On a bench mixer a 14 N clamp plate slides up and down this post and, when raised, hangs on it and swings aside, its centre of mass 175 mm from the post's axis. Heights count from the post's lower end: that end stands in a 22.1 mm seat 3 mm deep and is held by an M6 bolt reaching 14.4 mm into it, a guide 22.2 mm wide steadies it, fore and aft only, from 70.5 to 85.5 mm, and the parked plate's two sleeves, of 22.5 mm bore, span 318 to 386.5 mm. A screwed stud on the plate, with a 4 mm round tip centred at 357 mm when parked, must be able to carry the plate even when backed off 0.5 mm, yet the sleeves must pass that place smoothly; users pull the top with up to 100 N and wipe the post with ethanol, and 1,000 are made a year.

The sleeves and seat call for a 22 mm post, and 387 mm of length covers the upper sleeve when parked. Bright 303 stainless bar is already smooth enough to slide on, needs no coating against ethanol and turns easily.

A 100 N pull at the top bends it most when it acts sideways, where the guide does not help: 100 x 384 mm / 1,045 mm³ = 37 MPa at the seat, with about 0.9 mm of deflection.

A groove 14 mm wide and 19 mm across at its floor gives the stud a ledge. Its lower flank is at 355 mm, so the 4 mm tip rests there centred at 357 mm. The groove is 1.5 mm deep: backed off 0.5 mm, the tip keeps 1 mm on the flank, more than the sleeves' 0.25 mm of play.

The upper shoulder starts with a ramp, 0.6 mm deep over 2 mm, which leads rising sleeves over it. Both ends are chamfered 1 mm. The M6 thread is 20 mm deep, in a hole 4 mm deeper.

The part in FreeCAD (millimetres):

```python
"""Long post."""

import FreeCAD as App
import Part
from FreeCAD import Vector

POST_D = 22
LONG_POST = 387
POST_CHAMFER = 1
POST_TAP = 20
GROOVE_D, GROOVE_W, GROOVE_LAND = 19, 14, 18
GROOVE_RAMP = (0.6, 2)  # leads the rising sleeves over the upper shoulder


def make_post(length):
    post = Part.makeCylinder(POST_D / 2, length)
    rims = [e for e in post.Edges if isinstance(e.Curve, Part.Circle)]
    post = post.makeChamfer(POST_CHAMFER, rims)
    post = post.cut(Part.makeCylinder(3, POST_TAP))
    return post.cut(Part.makeCylinder(2.5, POST_TAP + 4))


r, (ramp, ramp_l) = POST_D / 2, GROOVE_RAMP
z = LONG_POST - GROOVE_LAND
profile = Part.makePolygon([
    Vector(GROOVE_D / 2, 0, z - GROOVE_W),
    Vector(r, 0, z - GROOVE_W),
    Vector(r, 0, z + ramp_l),
    Vector(r - ramp, 0, z),
    Vector(GROOVE_D / 2, 0, z),
    Vector(GROOVE_D / 2, 0, z - GROOVE_W),
])
groove = Part.Face(profile).revolve(Vector(0, 0, 0), Vector(0, 0, 1), 360)

result = make_post(LONG_POST).cut(groove).removeSplitter()
Part.show(result)
```
